Before each dive the owner closes the robot's charging socket with a screw cap, which keeps pool water off the pins.

Measured outward from the socket's flange, which is 22 across and stops the cap:
- male thread M18 x 1 up to 6.4;
- an end face at 8.4, a ring from 11 to 16.6 across, on which the cap seals through an O-ring 14.1 x 1.6, squeezed by about a fifth;
- the O-ring must stay in the cap when it is off.

The cap sits in a hood that is 25.6 wide and reaches 4 outward from the flange. Wet fingers must be able to turn it. Water stands 2.5 m deep, 0.25 bar, and is chlorinated. 20,000 a year.

The hood leaves room for a knob 24 across. I make it 12 long, so that fingers can reach it, with twelve flutes about 1 deep that end short of the rim.

The bore is 9.7 deep. With the cap on its stop, that leaves 1.3 for the 1.6 cord, a squeeze of 19% however hard the owner turns. The bore is about 17 across at its floor and the O-ring 17.3, so the ring holds itself in.

Pressure asks little: 0.025 MPa on 17 mm is 6 N, against a roof 2.3 thick. Acetal suits the thread, as it slides well and hardly swells. The blank is moulded with a plain bore, so the mould opens straight, and M18 x 1 is then tapped 7.8 deep. A 45° lead-in helps the cap find the thread.

The model, in build123d:

```python
"""Charging cap."""

import math
from build123d import *

DRAFT = 0.6  # least draft of the moulding, in degrees
KNOB_D = 24
KNOB_LONG = 12
FLUTES = 12


def lean(height, draft=DRAFT):
    return abs(height) * math.tan(math.radians(draft))


def post(x, y, d, z0, z1, draft=DRAFT):
    """A round boss or hole, d across at z0, that narrows toward z1."""
    plane = Plane((x, y, z0), x_dir=(1, 0, 0), z_dir=(0, 0, z1 - z0))
    return Solid.make_cone(d / 2, d / 2 - lean(z1 - z0, draft), abs(z1 - z0), plane) if draft else Solid.make_cylinder(d / 2, abs(z1 - z0), plane)


CAP_THREAD, CAP_TAPPED, CAP_DEEP = 18, 7.8, 9.7  # M18 x 1 of the charging socket


def cap_blank():
    """As moulded, with the hole for the tap."""
    with BuildPart() as blank:
        add(post(0, 0, KNOB_D, 0, KNOB_LONG, 1))
        fillet(blank.edges().group_by(Axis.Z)[-1], 2.5)
        with PolarLocations(KNOB_D / 2 + 0.9, FLUTES):
            add(post(0, 0, 4, KNOB_LONG + 1, 3), mode=Mode.SUBTRACT)  # for wet fingers
        add([post(0, 0, CAP_THREAD - 0.9, 0, CAP_DEEP), post(0, 0, CAP_THREAD + 0.6, 0, 0.9, 45)], mode=Mode.SUBTRACT)
    return blank.part


with BuildPart() as cap:
    add(cap_blank())
    add(post(0, 0, CAP_THREAD, 0, CAP_TAPPED, 0), mode=Mode.SUBTRACT)

result = cap.part
```
